This cover closes the front of a cloth cutter's sharpener and guides two rods. Seen from the front, measure sideways from the blade, back from the housing's two cover bosses, and up from the housing's underside. The M4 bosses are 20 mm left, 13 and 59 mm up. A 5 mm square presser rod slides vertically 10.5 mm right and 4.5 mm back; its foot may be lifted with 35 N, 36.5 mm behind the rod. A 5 mm round start rod, 30 mm left and 3 mm back, moves 5.5 mm; its return spring works between 23 and 47 mm up, and its paddle must stop at 67 mm. A lock lever swings flat beneath the cover about a point 2 mm right and 5 mm forward. A shuttle, 9 mm left and 7 mm up, needs backing and access from the front. The housing's upright rib, 17.2 mm wide and centred on the shuttle, has its front 1.4 mm back and runs past the cover's full height. An 11.4 mm boss round the shuttle stands 3 mm forward; an 8 mm boss for the lock lever's spring, 18.5 mm left and 1 mm below the underside, ends 3.3 mm back. The start rod's 9 mm cam works between 55 and 67 mm up, against a 2 mm thick lever that comes down on its left. The air is linty; 2,000 a year.

So many guides and seats in one shell point to a die casting: A380, 2.5 mm walls, at least 1.5° draft. Only the holes are machined.

The square rod runs in two short lands, at the bottom and about 50 to 57 mm up, with the shell hollow between them. A lift of 35 N tips the rod with 1,280 N·mm, so each end of the guide takes about 22 N. The square is broached to 5.15 mm, because a round hole would let the foot turn.

The start rod also has two lands, with the return spring in the gap between. The top edge on that side is the paddle's stop. The flat underside carries the lock lever, with an M4 thread for its pivot screw. An M8 thread in front of the shuttle takes a plug that backs it and lets it be changed without removing the cover. The upper left of the face is set back 5 mm.

The model, in CadQuery:

```python
"""Front cover. x runs right from the blade, y back and z up; the housing's boss faces lie at y = -49, its underside at z = 236."""

import math
import cadquery as cq

UP = (0, 0, 1)
DOWN = (0, 0, -1)
AFT = (0, 1, 0)
PITCH = {3: 0.5, 4: 0.7, 5: 0.8, 6: 1, 8: 1.25}
CLEAR = {3: 3.4, 4: 4.5, 5: 5.5, 8: 9}
PLAY = 0.05
DRAFT = 1.5
CORE_DRAFT = 2
COLUMN_Z = (232, 236)
COVER_Y, COVER_STEP, COVER_TOP = (-59, -39.5), 5, 303
COVER = [(15.5, 236), (15.5, 293), (-1, 293), (-1, COVER_TOP), (-37, COVER_TOP), (-37, 257), (-16, 236)]
COVER_SCREWS, COVER_SEAT = [(-20, 249), (-20, 295)], -49
FEED_AT = (-9, -39)
START_AT = (-30, -46)
START_D = 5
START_GUIDES = (259, 283, 290.5)
SHUTTLE_Z = 243
PRESSER_AT = (10.5, -44.5)
PRESSER = 5
LOCK_AT = (2, -54)
LOCK_Z = 235
LOCK_SPRING_X = -18.5


def outline(points, r=0, corner=None):
    """A closed wire; r rounds the given corner, or all of them."""
    wire = cq.Wire.makePolygon([cq.Vector(x, y, 0) for x, y in points], close=True)
    if not r:
        return wire
    face = cq.Face.makeFromWires(wire)
    vertices = cq.Workplane(obj=face).vertices(cq.NearestToPointSelector((*corner, 0)) if corner else None)
    return face.fillet2D(r, vertices.vals()).outerWire()


def oblong(x0, x1, y0, y1):
    return outline([(x0, y0), (x1, y0), (x1, y1), (x0, y1)])


def disc(x, y, d):
    return cq.Wire.makeCircle(d / 2, cq.Vector(x, y, 0), cq.Vector(0, 0, 1))


def slab(y, wire, depth, draft):
    """Extrudes an x-z outline from the plane at y, forwards if depth is positive; it narrows by the draft."""
    inset = abs(depth) * math.tan(math.radians(draft))
    far = wire.offset2D(-inset, "intersection")[0].moved(cq.Location(cq.Vector(0, 0, depth)))
    solid = cq.Solid.makeLoft([wire, far])
    return solid.moved(cq.Location(cq.Plane.named("XZ", (0, y, 0))))


def drilled(at, along, d, depth):
    return [cq.Solid.makeCylinder(d / 2, depth, cq.Vector(*at), cq.Vector(*along))]


def tapped(at, along, m, length):
    return drilled(at, along, round(m - PITCH[m] + 0.01, 1), length + 2 * PITCH[m]) + drilled(at, along, m, length)


def sunk(at, along, m, depth):
    r = (2.24 * m + 0.1) / 2
    return drilled(at, along, CLEAR[m], depth) + [cq.Solid.makeCone(r, 0.5, r - 0.5, cq.Vector(*at), cq.Vector(*along))]


SHUTTLE_BOSS_Y, LUG_Y = -52, -45.7


def cover_front(wall):
    """What lies before the cover's stepped face."""
    step = [(-45, 320), (-45, 279 - wall), (-4 + wall, 279 - wall), (-1.5 + wall, 296), (-1.5 + wall, 320)]
    return slab(COVER_Y[0] + COVER_STEP + wall, outline(step, 9, step[2]), COVER_STEP + 0.5, -35)


def cover_room():
    inside = outline(COVER).offset2D(-2.5, "intersection")[0]
    room = cq.Workplane(obj=slab(COVER_Y[1], inside, COVER_Y[1] - COVER_Y[0] - 2.5, CORE_DRAFT))
    room = room.cut(cq.Workplane(obj=cover_front(2.5)))
    for x, z in COVER_SCREWS:
        room = room.cut(cq.Workplane(obj=slab(COVER_Y[0], disc(x, z, 11), COVER_Y[0] - COVER_SEAT, 3)))
    for pad, depth in (
        (oblong(-1.5, 16, 230, 243.5), 20),
        (oblong(3, 16, 286, 296), 20),
        (oblong(-40, START_AT[0] + 4.5, *START_GUIDES[1:]), 20),
        (oblong(-40, START_AT[0] + 4.5, 240, START_GUIDES[0]), 20),
        (disc(FEED_AT[0], SHUTTLE_Z, 13), 7),
    ):
        room = room.cut(cq.Workplane(obj=slab(COVER_Y[0], pad, -depth, CORE_DRAFT)))

    # for the start rod's cam and the lever beside it
    lever = oblong(-42, START_AT[0] + 5.3, START_GUIDES[2] - 0.3, 310)
    room = room.union(cq.Workplane(obj=slab(COVER_Y[1], lever, COVER_Y[1] - START_AT[1] + 5, CORE_DRAFT)))

    # clears the rib
    x, y = FEED_AT
    room = room.union(
        cq.Workplane("XY", origin=(0, 0, 230))
        .polyline([(x - 9.5, COVER_Y[1]), (x - 8.5, y - 9.5), (x + 8.5, y - 9.5), (x + 9.5, COVER_Y[1])])
        .close()
        .extrude(80)
    )

    for x, z, d, end in (
        (FEED_AT[0], SHUTTLE_Z, 13.6, SHUTTLE_BOSS_Y - 0.5),
        (LOCK_SPRING_X, LOCK_Z, 9.5, LUG_Y - 0.5),
        *[(x, z, 9.4, COVER_SEAT) for x, z in COVER_SCREWS],
    ):
        room = room.union(cq.Workplane(obj=slab(COVER_Y[1], disc(x, z, d), COVER_Y[1] - end, CORE_DRAFT)))
    slot = oblong(FEED_AT[0] - 5.5, FEED_AT[0] + 5.5, 230, SHUTTLE_Z)
    room = room.union(cq.Workplane(obj=slab(COVER_Y[1], slot, COVER_Y[1] - SHUTTLE_BOSS_Y + 0.5, CORE_DRAFT)))
    return room.union(
        cq.Workplane(obj=slab(COVER_SEAT, disc(*COVER_SCREWS[0], 4.3), COVER_SEAT - COVER_Y[0], DRAFT))
    )


def cover_casting():
    return (
        cq.Workplane(obj=slab(COVER_Y[1], outline(COVER, 2), COVER_Y[1] - COVER_Y[0], DRAFT))
        .faces("<Y")
        .edges()
        .fillet(1)
        .cut(cq.Workplane(obj=cover_front(0)))
        .cut(cover_room())
    )


COVER_FACES = (COVER_Y[0], COVER_Y[0] + COVER_STEP)
COVER_HOLES = [
    *[tool for (x, z), y in zip(COVER_SCREWS, COVER_FACES) for tool in sunk((x, y, z), AFT, 4, 12)],
    *tapped((FEED_AT[0], COVER_Y[0], SHUTTLE_Z), AFT, 8, 9),
    *tapped((*LOCK_AT, COLUMN_Z[1]), UP, 4, 9),
    *drilled((*START_AT, START_GUIDES[2]), DOWN, START_D + PLAY, 46),
]

cover = cover_casting()
for hole in COVER_HOLES:
    cover = cover.cut(cq.Workplane(obj=hole))
cover = cover.cut(
    cq.Workplane("XY", origin=(*PRESSER_AT, 230)).rect(PRESSER + 0.15, PRESSER + 0.15).extrude(70)
)

result = cover
```
